The forearm of a welding robot rolls on a hollow reducer, and a toothed belt turns that reducer's input. Design the driven pulley.

Datum is the end face of the input: 70 mm outside, 55 mm bore, six M3 threads on a 63 mm circle. The belt is HTD 5M, 9 mm wide, with its middle 8.5 mm beyond that face. The ratio calls for 52 grooves. The motor's pulley has a flange on each side. A fixed sleeve, 53 mm outside, passes through the middle and must never be touched. The belt guard's wall stands at 46 mm radius. The belt is fitted last, from the side away from the reducer.

Peak torque is about 3 N m, at up to 1,400 rpm, with constant reversing. The chamber is dry. Yearly need: 400.

No catalogue pulley has a 55 mm hole through 52 grooves of this belt, so it is made: turned from 6061-T6 aluminium, then grooved on the mill. Aluminium keeps the inertia low for a part that reverses all day, and 3 N m is little for it.

A 2 mm deep recess of 70 mm fits over the input's end and centres the pulley. Six M3 screws pass through the body; at 31.5 mm radius each sees only 3 / 0.0315 / 6 ≈ 16 N. The bore matches the input's 55 mm and leaves 1 mm all round the sleeve.

The toothed face is 11 mm wide for the 9 mm belt, 81.6 mm over its tips. Between groove floors and screw holes 5.4 mm of metal remains. There is one flange only, on the reducer's side, 86.6 mm across and 2.7 mm clear of the guard. The open side lets the belt slip on, and the motor pulley's two flanges keep it in line.

CAD program (build123d, mm):

```python
"""Hollow pulley. The belt's middle is z = 0; the input's end face lies at z = -8.5, and +z points away from the reducer."""

import math
from dataclasses import dataclass
from build123d import *

CUT = Mode.SUBTRACT


def up(z, x=0, y=0):
    return Plane((x, y, z), (1, 0, 0), (0, 0, 1))


def polar(radius, angle):
    return radius * math.cos(math.radians(angle)), radius * math.sin(math.radians(angle))


def circle_of(diameter, count, first=0):
    return [polar(diameter / 2, first + 360 * k / count) for k in range(count)]


def tangents(pegs):
    """The straights of a cord laid anticlockwise round pegs (u, v, radius); a negative radius is a hollow."""
    runs = []
    for (u0, v0, r0), (u1, v1, r1) in zip(pegs, pegs[1:] + pegs[:1]):
        way = math.atan2(v1 - v0, u1 - u0) - math.acos((r0 - r1) / math.hypot(u1 - u0, v1 - v0))
        runs.append(((u0 + r0 * math.cos(way), v0 + r0 * math.sin(way)), (u1 + r1 * math.cos(way), v1 + r1 * math.sin(way))))
    return runs


def outline(pegs, at=Plane.XY):
    """That cord as a closed wire of straights and arcs."""
    runs, edges = tangents(pegs), []
    for (a, b), (c, _), peg in zip(runs, runs[1:] + runs[:1], pegs[1:] + pegs[:1]):
        edges.append(Edge.make_line(a, b))
        if peg[2]:
            edges.append(Edge.make_tangent_arc(b, Vector(b) - Vector(a), c))
    return Wire(edges).transform_shape(at.reverse_transform)


def corners(*points):
    """Pegs from anticlockwise corners (u, v) or (u, v, rounding)."""
    pegs = []
    for a, b, c in zip(points[-1:] + points[:-1], points, points[1:] + points[:1]):
        p, q, r = (Vector(a[:2]) - Vector(b[:2])).normalized(), (Vector(c[:2]) - Vector(b[:2])).normalized(), b[2] if len(b) > 2 else 0
        centre = Vector(b[:2]) + (p + q) * (r / abs(p.cross(q).Z) if r else 0)
        pegs.append((centre.X, centre.Y, math.copysign(r, q.cross(p).Z)))
    return pegs


def turned(at, *points, mode=Mode.ADD):
    """Corners (radius, height) or (radius, height, rounding), anticlockwise, revolved about the plane's normal."""
    revolve(Face(outline(corners(*points), Plane(at.origin, at.x_dir, -at.y_dir))), Axis(at.origin, at.z_dir), mode=mode)


def on(at, point):
    """The plane moved to one of its points."""
    return Plane(at.from_local_coords((*point, 0)), at.x_dir, at.z_dir)


TAP_DRILL = {3: 2.5, 4: 3.3, 5: 4.2, 6: 5, 8: 6.8, 10: 8.5, 12: 10.2}
CLEARANCE = {3: 3.4, 4: 4.5, 5: 5.5, 6: 6.6, 8: 9, 10: 11, 12: 13.5}
POINT = 0.182  # height of a 140 degree drill point, in diameters


def cutter(at, *points):
    return Solid.revolve(Face(outline(corners(*points), Plane(at.origin, at.x_dir, -at.y_dir))), 360, Axis(at.origin, at.z_dir))


@dataclass
class Holes:
    """Drilled from the plane. thread: the depth that is tapped, d being the thread's size. above: metal that may stand over the plane. sunk: the depth of a plain hole's countersink."""
    name: str
    at: Plane
    points: list
    d: float
    depth: float
    thread: float = 0
    reamed: bool = False
    above: float = 0
    sunk: float = 0

    @property
    def drill(self):
        return TAP_DRILL[self.d] if self.thread else self.d

    def cutters(self):
        r, top = self.drill / 2, self.above + 0.1
        wall = [(r, -self.thread), (self.d / 2, -self.thread), (self.d / 2, top)] if self.thread else [(r, top)]
        if self.sunk:
            wall = [(r, -self.sunk), (r + self.sunk + top, top)]
        return [cutter(on(self.at, p), (0, -self.depth - POINT * self.drill), (r, -self.depth), *wall, (0, top)) for p in self.points]


def machine(features):
    add([solid for feature in features for solid in feature.cutters()], mode=CUT)


SW32_INPUT = 70
SW32_INPUT_L = 64
SW32_INPUT_PCD = 63
SW32_BORE = 55
BELT_PITCH = 5
BELT_LAND = 0.57
GROOVE_DEPTH, GROOVE_R, GROOVE_FLARE, GROOVE_TIP_R = 2.2, 1.6, 6, 0.48  # a round floor, flanks that open by 6 degrees, and rounded tips
PULLEY_FACE = 11


def pitch_radius(teeth):
    return teeth * BELT_PITCH / (2 * math.pi)


@dataclass(frozen=True)
class Belt:
    motor: int
    driven: int
    teeth: int

    @property
    def centres(self):
        r1, r2, c = pitch_radius(self.driven), pitch_radius(self.motor), 100
        for _ in range(20):
            a = math.asin((r1 - r2) / c)
            c = (self.teeth * BELT_PITCH - r1 * (math.pi + 2 * a) - r2 * (math.pi - 2 * a)) / (2 * math.cos(a))
        return c

    @property
    def slant(self):
        return math.asin((pitch_radius(self.driven) - pitch_radius(self.motor)) / self.centres)

    @property
    def phases(self):
        """Angles from the line of centres at which a groove of the driven and of the motor's pulley takes a tooth."""
        top, run = 90 - math.degrees(self.slant), self.centres * math.cos(self.slant)
        return top, top + 360 * run / (BELT_PITCH * self.motor)


J4_BELT = Belt(24, 52, 100)
SEAL_RAMPS = {55: (1.85, 4), 40: (1.6, 4), 10: (0.8, 1.5)}  # depth and length of the lead-in of DIN 3760, by the shaft's size
NECK_X = 72
J4_BELT_X = -0.5


@dataclass
class Turned:
    """Steps (diameter, from, to) along z, outside and inside; edge breaks the corners that stand out. ramp: the end, -1 or 1, that has a lead-in for a seal. bells: the radii of the bore's lower and upper mouth."""
    outside: list
    inside: list = ()
    edge: float = 0.5
    ramp: int = 0
    bells: tuple = ()

    def contour(self, inner=False):
        """Corners (radius, z) from the lower end to the upper one; a step between two fits is a ramp."""
        steps, way, points = self.inside if inner else self.outside, -1 if inner else 1, []
        for k, (d, start, end) in enumerate(steps):
            for z, other, along in ((start, k - 1, 1), (end, k + 1, -1)):
                step = way * (d - steps[other][0]) / 2 if 0 <= other < len(steps) else math.inf
                edge = self.edge if step > 2 * self.edge and end - start > 2.5 * self.edge else 0
                points += [(d / 2 - way * edge, z), (d / 2, z + along * edge)][::along] if edge else [(d / 2, z + along * (-0.2 < step < 0))]
        if self.ramp and not inner:
            (_, end), (r, _), *rest = points[::-self.ramp]
            depth, length = SEAL_RAMPS[round(2 * r)]
            points = [(r - depth, end), (r, end - self.ramp * length), *rest][::-self.ramp]
        if self.bells and inner:
            (d, start, end), (low, high) = steps[0], self.bells
            points = [(d / 2 + low, start), (d / 2, start + low), (d / 2, end - high), (d / 2 + high, end)]
        return points

    def revolve(self):
        bore = self.contour(True) if self.inside else [(0, self.outside[0][1]), (0, self.outside[-1][2])]
        if self.bells:
            d, *ends = self.inside[0]
            bore = [(d / 2, z, radius) for z, radius in zip(ends, self.bells)]
        turned(up(0), *self.contour(), *bore[::-1])


def groove_pegs(teeth):
    """An HTD 5M groove on +x: the rounded tip before it, its floor, and the tip after it."""
    rim = pitch_radius(teeth) - BELT_LAND
    floor, tip, flare = rim - GROOVE_DEPTH + GROOVE_R, rim - GROOVE_TIP_R, math.radians(GROOVE_FLARE)
    angle = GROOVE_FLARE + math.degrees(math.asin((GROOVE_R + GROOVE_TIP_R - floor * math.sin(flare)) / tip))
    return [(*polar(tip, -angle), GROOVE_TIP_R), (floor, 0, -GROOVE_R), (*polar(tip, angle), GROOVE_TIP_R)]


def cut_grooves(teeth, start, end):
    pegs = [(*tuple(Vector(u, v).rotate(Axis.Z, 360 * k / teeth))[:2], r) for k in range(teeth) for u, v, r in groove_pegs(teeth)]
    add(Solid.extrude(Face(Wire.make_circle(pitch_radius(teeth) + 5, up(start)), [outline(pegs, up(start))]), (0, 0, end - start)), mode=CUT, clean=False)


J4_RIM = round(2 * (pitch_radius(J4_BELT.driven) - BELT_LAND), 1)
J4_PULLEY_SEAT = J4_BELT_X - (NECK_X - SW32_INPUT_L)
HOLLOW_PULLEY = Turned([(J4_RIM + 5, J4_PULLEY_SEAT - 2, -PULLEY_FACE / 2), (J4_RIM, -PULLEY_FACE / 2, PULLEY_FACE / 2)], [(SW32_INPUT, J4_PULLEY_SEAT - 2, J4_PULLEY_SEAT), (SW32_BORE, J4_PULLEY_SEAT, PULLEY_FACE / 2)], 0.3)
PULLEY_SCREWS = circle_of(SW32_INPUT_PCD, 6)
HOLLOW_PULLEY_HOLES = [Holes("screws", up(PULLEY_FACE / 2), PULLEY_SCREWS, CLEARANCE[3], PULLEY_FACE / 2 - J4_PULLEY_SEAT + 0.2)]

with BuildPart() as pulley:
    HOLLOW_PULLEY.revolve()
    cut_grooves(J4_BELT.driven, -PULLEY_FACE / 2, PULLEY_FACE / 2)
    machine(HOLLOW_PULLEY_HOLES)

result = pulley.part
```
